The drain pipes of a wafer rinser form a stack that hangs on flexible couplings, and its weight, up to 35 N when full of water, should rest on the cabinet's floor instead. The support stands on two M6 threads in that floor, 62 mm apart. From the point midway between them, the lowest pipe, 42.16 mm across, runs straight to the rear and falls by 10 degrees; 38.5 mm behind that point its axis is 93.4 mm above the floor. The pipe is pushed in from the rear after the support is in place, and the floor may be wet with deionised water. Quantity: 150 a year.

At 150 a year a single folded sheet is enough. I use 2.28 mm stainless 304, which stands on a wet floor without paint.

The upright leaf leans back 10 degrees, square to the pipe, so a plain round hole fits it. That makes the bend 80 degrees. The hole is 42.76 mm, 0.6 mm over the pipe, and its centre is 0.3 mm above the pipe's axis. The pipe therefore rests on the hole's lower edge at exactly its proper height, and still slides in from the rear.

The sheet is 80 mm wide, which leaves 18.6 mm beside the hole and room for both screws in the foot. The foot points forward, away from the load, with 6.6 mm holes for the M6 screws.

The pipe's weight acts about 17 mm behind the bend. That is 35 x 17 = 600 N mm on a section of 80 x 2.28 mm, or about 9 MPa, so the bracket needs no rib.

The part in OpenSCAD (millimetres):

```openscad
// Stack bracket. Takes the drain stack's weight off the couplings; it leans with the stack.
// The origin is on the floor, 22 mm behind the point midway between the screws; y runs to the rear, z up.

$fn = 96;
eps = 0.01;

GA13 = 2.28;  // stainless sheet
PANEL = 19.05;
BEND = 2.5;  // inside radius
KNEE = 480;
TILT = 10;
FLOOR_Z = 106;
FLOOR_TOP = FLOOR_Z + PANEL;
AXIS_UP = 262;
PIPE_D = 42.16;
STACK_Z = -540;
STACK_FOOT = -420;
// height where the bracket carries the outlet pipe
STACK_REST_Z = KNEE + (AXIS_UP + STACK_FOOT) * cos(TILT) + (STACK_Z - 70) * sin(TILT);
STACK_RISE = (STACK_REST_Z - FLOOR_TOP) / cos(TILT);
STACK_BRACKET_W = 80;
STACK_BRACKET_FOOT = 36;
STACK_SCREWS = [[-31, -22], [31, -22]];

fold = BEND + GA13;  // how far a square bend reaches beyond the flat
half = STACK_BRACKET_W / 2;
heel = fold * tan((90 - TILT) / 2);
top = STACK_RISE + 32;
foot_r = 5;
top_r = 20;
bend_steps = 24;

function polar(radius, angle) = radius * [cos(angle), sin(angle)];

// Points of the bend, from the floor to the leaning plate
function bend_arc(radius) = [
    for (i = [0 : bend_steps])
        [-heel, fold] + polar(radius, -90 + (90 - TILT) * i / bend_steps)
];

// Puts a flat drawing on the leaning plate's outer face
module leaning() {
    rotate([90 - TILT, 0, 0]) children();
}

// Cuts a flat drawing through the sheet
module pocket() {
    translate([0, 0, -eps]) linear_extrude(GA13 + 2 * eps) children();
}

// The waste outside a rounded corner, from the centre of its arc
module corner_waste(radius) {
    difference() {
        square(radius + eps);
        circle(radius);
    }
}

// The folded sheet, seen from the side
module section() {
    inner = bend_arc(BEND);
    tip = polar(top, 90 - TILT);
    polygon(concat(
        [[-STACK_BRACKET_FOOT, 0]],
        bend_arc(fold),
        [tip, tip + polar(GA13, 180 - TILT)],
        [for (i = [bend_steps : -1 : 0]) inner[i]],
        [[-STACK_BRACKET_FOOT, GA13]]
    ));
}

difference() {
    rotate([90, 0, 90])
        linear_extrude(STACK_BRACKET_W, center = true) section();

    // rounded corners
    for (side = [0, 1]) mirror([side, 0, 0]) {
        pocket()
            translate([half - foot_r, foot_r - STACK_BRACKET_FOOT])
                mirror([0, 1]) corner_waste(foot_r);
        leaning() pocket()
            translate([half - top_r, top - top_r]) corner_waste(top_r);
    }

    // outlet pipe
    leaning() pocket()
        translate([0, STACK_RISE + 0.3]) circle(d = PIPE_D + 0.6);

    // screws
    pocket()
        for (at = STACK_SCREWS) translate(at) circle(d = 6.6);
}
```
